We need the part that stands a 23 kg robot arm on its pedestal. Take the pedestal's top as height 0 and the arm's vertical axis as centre.

Below: a 170 mm square top with four M8 studs at ±62 mm in x and y, and 6 mm locating pins at x = ±45.

Above: a tube 143 mm across whose end face sits at height 22. Its end is bored 116 mm, 9 deep. It has eight M5 threads, 14 deep, on a 130 mm circle, 15° to each side of the x and y axes, and a 4 mm dowel on the same circle at 225°.

Loads are 285 N down, 80 N·m tipping and, in a crash, about 460 N·m of twist (estimated). Water jets must not get into the tube. Make 600 a year.

The part has to spread a tipping moment to four studs and close the tube. On the diagonal, 80 N·m over 0.175 m puts 460 N on one stud; the crash puts 460 / (4 × 0.088) = 1.3 kN of shear on each. Both are small for M8.

I mill it from 6061 plate, underside first, and anodise it. The base is 150 mm square and 15 thick, which leaves 10 mm of pedestal all round. A 146 mm boss rises to height 22 and still clears the stud washers.

A spigot of 115.92 mm centres the tube's 116 mm bore. Its groove is 112.8 mm across, so a 2 mm O-ring has 1.6 mm of room and is squeezed by 20 %.

The tube's screws come from below. Their counterbores are 8 deep, so the 5 mm heads stay clear of the pedestal and 14 mm of metal remains under them.

The model, in CadQuery:

```python
"""Foot plate."""

import math
import cadquery as cq

Z_COLUMN = 22
CLEAR = {2.5: 2.9, 3: 3.4, 4: 4.5, 5: 5.5, 6: 6.6, 8: 9}  # ISO 273, medium
COUNTERBORE = {2.5: 5, 3: 6.5, 4: 7.5, 5: 9.5, 6: 11}
DRILL_POINT, LEAD_IN, PLAY = 140, 0.5, 0.04
DOWEL_D = 4
DOWEL_DEPTH = 5.5


def circle_of(count, diameter, first=0):
    """Points evenly spaced on a bolt circle."""
    return [polar(diameter / 2, first + 360 * k / count) for k in range(count)]


def polar(radius, angle):
    return (radius * math.cos(math.radians(angle)), radius * math.sin(math.radians(angle)))


def corners(x, y, centre=(0, 0)):
    return [(centre[0] + i * x, centre[1] + j * y) for i, j in ((1, 1), (-1, 1), (-1, -1), (1, -1))]


FOOT, FOOT_T, FOOT_CORNER, FOOT_BOSS_D = 150, 15, 5, 146
ANCHORS = corners(62, 62)
FOOT_DOWELS, FOOT_DOWEL_D = [(-45, 0), (45, 0)], 6  # for the table's pins
COLUMN_SEAT = 116
SPIGOT_L = 8
COLUMN_PCD = 130
COLUMN_SCREWS = circle_of(4, COLUMN_PCD, 15) + circle_of(4, COLUMN_PCD, -15)
LOW_DOWEL = polar(COLUMN_PCD / 2, 225)
FOOT_SINK = 8
RING_GROOVE_D = 112.8
RING_GROOVE_W = 2.6
RING_AT = 3.5


def dowel_cutter(diameter=DOWEL_D, depth=DOWEL_DEPTH):
    """A stepped, pointed dowel hole that goes down from the origin."""
    r, tip_r = diameter / 2, (diameter - 0.2) / 2
    tip = depth + 1 + tip_r / math.tan(math.radians(DRILL_POINT / 2))
    return (
        cq.Workplane("XZ")
        .polyline([(0, 0), (r, 0), (r, -depth), (tip_r, -depth), (tip_r, -depth - 1), (0, -tip)])
        .close()
        .revolve(360, (0, 0, 0), (0, 1, 0))
    )


SPIGOT_R = (COLUMN_SEAT - 2 * PLAY) / 2

plate = (
    cq.Workplane("XY")
    .box(FOOT, FOOT, FOOT_T, centered=(True, True, False))
    .edges("|Z")
    .chamfer(FOOT_CORNER)
)
boss = (
    cq.Workplane("XY")
    .workplane(offset=FOOT_T)
    .circle(FOOT_BOSS_D / 2)
    .extrude(Z_COLUMN - FOOT_T)
    .faces(">Z")
    .chamfer(LEAD_IN)
)
spigot = (
    cq.Workplane("XY")
    .workplane(offset=Z_COLUMN)
    .circle(SPIGOT_R)
    .extrude(SPIGOT_L)
    .faces(">Z")
    .chamfer(LEAD_IN)
)
groove = (
    cq.Workplane("XY")
    .workplane(offset=Z_COLUMN + RING_AT - RING_GROOVE_W / 2)
    .circle(COLUMN_SEAT / 2)
    .circle(RING_GROOVE_D / 2)
    .extrude(RING_GROOVE_W)
)

part = plate.union(boss).union(spigot.cut(groove))
part = (
    part.faces("<Z")
    .workplane(origin=(0, 0, 0))
    .pushPoints(ANCHORS)
    .hole(CLEAR[8])
)
part = (
    part.faces("<Z")
    .workplane(origin=(0, 0, 0))
    .pushPoints(COLUMN_SCREWS)
    .cboreHole(CLEAR[5], COUNTERBORE[5], FOOT_SINK)
)

foot_dowel = dowel_cutter(FOOT_DOWEL_D, 10).rotate((0, 0, 0), (1, 0, 0), 180)
for x, y in FOOT_DOWELS:
    part = part.cut(foot_dowel.translate((x, y, 0)))
part = part.cut(dowel_cutter().translate((*LOW_DOWEL, Z_COLUMN)))

result = part
```
